The poolside supply of a cleaning robot has a two-part mains housing, and this is its splash-proof front half, 30,000 a year. Measured from the bottom middle of the joint, the back half's edge is 220 mm wide and 215 high, with a carrying slot 168 to 195 mm up that widens from 92 to 120 mm; grooves run 1.2 to 3.4 mm from both edges, 2.4 mm deep, each with a 2 mm sponge cord to be squeezed by about 30%. Screws of 3.5 mm come from behind at 88 mm to each side, 38 and 180 mm up, from seats 4 mm behind the joint; a key board with holes 132 by 42 mm apart, centred 68 mm up, must have its face 24 mm ahead of the joint, and its six lamps (14, 26 and 38 mm right, 67 and 85 up) shine through a touch panel 174 by 135 mm on the front.

Mains inside calls for a flame-retardant plastic, so this is a V0 grade of PC-ABS, moulded as one 36 mm deep shell with 2.5 mm walls.

At the joint the wall thickens to 3.4 mm and carries a tongue 1 mm high, round the edge and again round the carrying slot. In a 2.4 mm groove that leaves 1.4 mm for the 2 mm cord, a squeeze of 30%, and the faces meet before it is crushed.

Four screw bosses reach 4 mm past the joint to the seats of the back half. Their holes are blind, so the front stays closed to splashes. Four smaller bosses hang the key board 24.1 mm ahead of the joint.

The touch panel lies in a recess 2 mm deep, and a floor remains behind it, so a cracked panel bares the electronics only at the six lamp holes. Splashes can still enter there, with mains inside, so a supply with a cracked panel must be unplugged and taken out of use. Six 3 mm holes through that floor guide the lamps' light and keep each from spilling into the next.

The part in FreeCAD (millimetres):

```python
"""Supply front, drawn lying on its back: x to the right, y up its face, z ahead of the joint; the origin is the bottom middle of the joint."""

import math
import FreeCAD as App
import Part
from FreeCAD import Vector

WALL = 2.5
DRAFT = 1
PILOT_D = 2.8
BOSS_D = 7.6
SMALL_PILOT_D = 2.3
BOARD_T = 1.6
SUPPLY_RIM = [(0, 0), (35, 1), (66, 6), (92, 21), (107, 47), (110, 90), (110, 140), (107, 185), (97, 206), (74, 214), (36, 215), (0, 215)]
SUPPLY_PANEL = [(0, 16), (27, 17), (52, 21), (74, 30), (88, 48), (86, 75), (74, 103), (60, 125), (47, 140), (33, 148), (17, 152), (0, 153)]
SUPPLY_FRONT_H = 36
TOUCH_T = 2
SUPPLY_SLOT = [(46, 168), (60, 195)]  # half width and y at the carrying slot's throat
SUPPLY_SCREWS = [(x, y) for x in (-88, 88) for y in (38, 180)]
RIM_GROOVE = (1.2, 3.4, 2.4)
RIM_TONGUE = 1
KEY_BOARD_HOLES = (132, 42)
KEY_BOARD_AT = (0, 68, 22.5)
INDICATORS = [(x, y) for y in (85, 67) for x in (14, 26, 38)]


def lean(height, degrees=DRAFT):
    return abs(height) * math.tan(math.radians(degrees))


def rod(at, d, z0, z1, draft=0):
    """A round boss or hole, d across at z0, that narrows by its draft toward z1."""
    base = Vector(at[0], at[1], z0)
    if not draft:
        return Part.makeCylinder(d / 2, z1 - z0, base)
    end = d / 2 - math.copysign(lean(z1 - z0, abs(draft)), draft)
    return Part.makeCone(d / 2, end, z1 - z0, base)


def outline(points, z, r):
    """A closed polygon at height z, with corners of radius r."""
    points = [Vector(u, v, z) for u, v in points]
    arcs = []
    for a, p, b in zip(points[-1:] + points, points, points[1:] + points[:1]):
        u, v = (a - p).normalize(), (b - p).normalize()
        half = u.getAngle(v) / 2
        reach = r / math.tan(half)
        middle = p + (u + v).normalize() * (r / math.sin(half) - r)
        arcs.append((p + u * reach, middle, p + v * reach))
    edges = []
    for arc, following in zip(arcs, arcs[1:] + arcs[:1]):
        edges.append(Part.Arc(*arc).toShape())
        edges.append(Part.LineSegment(arc[2], following[0]).toShape())
    return Part.Wire(edges)


def corners_of(size):
    return [(x * size[0] / 2, y * size[1] / 2) for x in (-1, 1) for y in (-1, 1)]


def mirrored(half):
    """The whole outline, from a half that begins and ends on its axis."""
    return [*half, *[(-p[0], *p[1:]) for p in half[-2:0:-1]]]


def shrunk(points, by):
    """A closed outline moved inward."""
    turn = math.copysign(1, sum(a[0] * b[1] - a[1] * b[0] for a, b in zip(points, points[1:] + points[:1])))
    out = []
    for a, p, b in zip(points[-1:] + points, points, points[1:] + points[:1]):
        way = ((Vector(*p) - Vector(*a)).normalize() + (Vector(*b) - Vector(*p)).normalize()).normalize()
        out.append((p[0] - turn * by * way.y, p[1] + turn * by * way.x))
    return out


def between(a, b, share):
    return [tuple(u + (v - u) * share for u, v in zip(p, q)) for p, q in zip(a, b)]


def level(points, z):
    return [(u, v, z) for u, v in points]


def lofted(rings, ruled=False, pace=None):
    """A solid through closed smooth curves; the first and the last are flat."""
    pace = pace or rings[len(rings) // 2]
    run = [0.0]
    for a, b in zip(pace, pace[1:] + pace[:1]):
        run.append(run[-1] + math.dist(a, b))
    wires = []
    for ring in rings:
        curve = Part.BSplineCurve()
        curve.interpolate(Points=[Vector(*p) for p in ring], PeriodicFlag=True, Parameters=run)
        wires.append(Part.Wire([curve.toShape()]))
    return Part.makeLoft(wires, True, ruled, False, 8)


def eased(rings, count):
    """Rings at even steps, on curves that pass through the given ones and never overshoot them."""
    rows = [[c for p in ring for c in p] for ring in rings]
    steps = [math.sqrt(math.dist(a, b)) for a, b in zip(rows, rows[1:])]
    rates = [[(v - u) / h for u, v in zip(a, b)] for a, b, h in zip(rows, rows[1:], steps)]
    slopes = [rates[0], *([2 * p * q / (p + q) if p * q > 0 else 0 for p, q in zip(a, b)] for a, b in zip(rates, rates[1:])), rates[-1]]
    out = []
    for i in range(count):
        s, k = i * sum(steps) / (count - 1), 0
        while k < len(steps) - 1 and s > steps[k]:
            s, k = s - steps[k], k + 1
        t, h = s / steps[k], steps[k]
        row = [(1 + 2 * t) * (1 - t) ** 2 * a + t * (1 - t) ** 2 * h * p + t * t * (3 - 2 * t) * b + t * t * (t - 1) * h * q
               for a, b, p, q in zip(rows[k], rows[k + 1], slopes[k], slopes[k + 1])]
        out.append([tuple(row[j:j + 3]) for j in range(0, len(row), 3)])
    return out


def skin(rings, inset=0, count=14):
    """A sculpted solid through rings that run anticlockwise and rise along z, or the room inside a wall of that thickness."""
    grid = [[Vector(*p) for p in ring] for ring in eased(rings, count)]
    moved = []
    for k, ring in enumerate(grid):
        below, above, points = grid[max(k - 1, 0)], grid[min(k + 1, count - 1)], []
        for i, p in enumerate(ring):
            along = (ring[(i + 1) % len(ring)] - p).normalize() + (p - ring[i - 1]).normalize()
            out = along.cross(above[i] - below[i]).normalize()
            if k in (0, count - 1):
                flat = out.x ** 2 + out.y ** 2
                out = Vector(out.x / flat, out.y / flat, 0)
            q = p - out * inset
            points.append((q.x, q.y, q.z))
        moved.append(points)
    return lofted(moved, pace=[(p.x, p.y, p.z) for p in grid[count // 2]])


def supply_rings(face, height, hollow):
    """From the rim, over a shoulder and a hollow blend, to the flat face."""
    rim, face = mirrored(SUPPLY_RIM), mirrored(face)
    blend = level(between(rim, face, 0.55), 11 + (height - 11) * hollow)
    return [level(shrunk(rim, -0.4), -4), level(shrunk(rim, 0.6), 6), level(shrunk(rim, 4.5), 11.5), blend, level(shrunk(face, -2.5), height - 1.5), level(shrunk(face, 2.5), height + 3)]


def slot_outline(grow, z):
    (low_x, low_y), (top_x, top_y) = SUPPLY_SLOT
    low, top = (low_x + grow * 0.7, low_y - grow), (top_x + grow * 1.6, top_y + grow)
    return outline([(-low[0], low[1]), low, top, (-top[0], top[1])], z, 6 + grow * 0.6)


def carry_slot(grow, flare):
    return Part.makeLoft([slot_outline(grow + more, z) for more, z in ((-0.2, -5), (0.3, 5), (flare, 14), (flare + 3, 60))], True, True)


def supply_front_body(inset=0, collar=0):
    z0 = -1 if inset else 0
    z1 = SUPPLY_FRONT_H - inset - (TOUCH_T if inset else 0)
    block = Part.makeBox(300, 300, z1 - z0, Vector(-150, -50, z0))
    return skin(supply_rings(SUPPLY_PANEL, SUPPLY_FRONT_H, 0.3), inset).common(block.cut(carry_slot(inset + collar, 5.5 - collar)))


def inside_rim(inset, z0, z1, draft=0):
    line = mirrored(SUPPLY_RIM)
    return lofted([level(shrunk(line, inset + lean(z, draft)), z) for z in (z0, z1)], True, line)


def rim_bands(start, end, z0, z1):
    """Two rings on the joint between the halves: round the edge, and round the carrying slot."""
    slot = lambda grow: Part.Face(slot_outline(grow, z0)).extrude(Vector(0, 0, z1 - z0))
    return [inside_rim(start, z0, z1).cut(inside_rim(end, z0, z1)), slot(end).cut(slot(start))]


def supply_room(rim):
    """The wall thickens to a rim at the joint."""
    return supply_front_body(WALL, rim - WALL).common(inside_rim(rim, -2, 58, DRAFT))


def touch_prism(inset, z0, z1):
    line = shrunk(mirrored(SUPPLY_PANEL), inset)
    return lofted([level(line, z0), level(line, z1)], True)


seat = SUPPLY_FRONT_H - TOUCH_T
front = supply_front_body().cut(supply_room(RIM_GROOVE[1]))
front = front.fuse(rim_bands(RIM_GROOVE[0] + 0.25, RIM_GROOVE[1] - 0.25, -RIM_TONGUE, 0))
front = front.cut(touch_prism(1.2, seat, 50))

boss_room = supply_front_body(1.2)
pilot_room = supply_front_body(WALL + 0.2)
for at in SUPPLY_SCREWS:
    boss = rod(at, BOSS_D, -4, 40, -0.5).common(boss_room.fuse(rod(at, 12, -4, 1)))
    pilot = rod(at, PILOT_D + 0.1, -4, 40, 0.55).common(pilot_room.fuse(rod(at, 12, -5, 1)))
    front = front.fuse(boss).cut(pilot)

key_board_screws = [(KEY_BOARD_AT[0] + x, KEY_BOARD_AT[1] + y) for x, y in corners_of(KEY_BOARD_HOLES)]
front = front.fuse([rod(at, 6, KEY_BOARD_AT[2] + BOARD_T, seat - 1, -DRAFT) for at in key_board_screws])
front = front.cut([rod(at, SMALL_PILOT_D, KEY_BOARD_AT[2], seat - 1.2) for at in key_board_screws])
front = front.cut([rod(at, 3, 20, 40) for at in INDICATORS])  # light passages

result = front.removeSplitter()
Part.show(result)
```
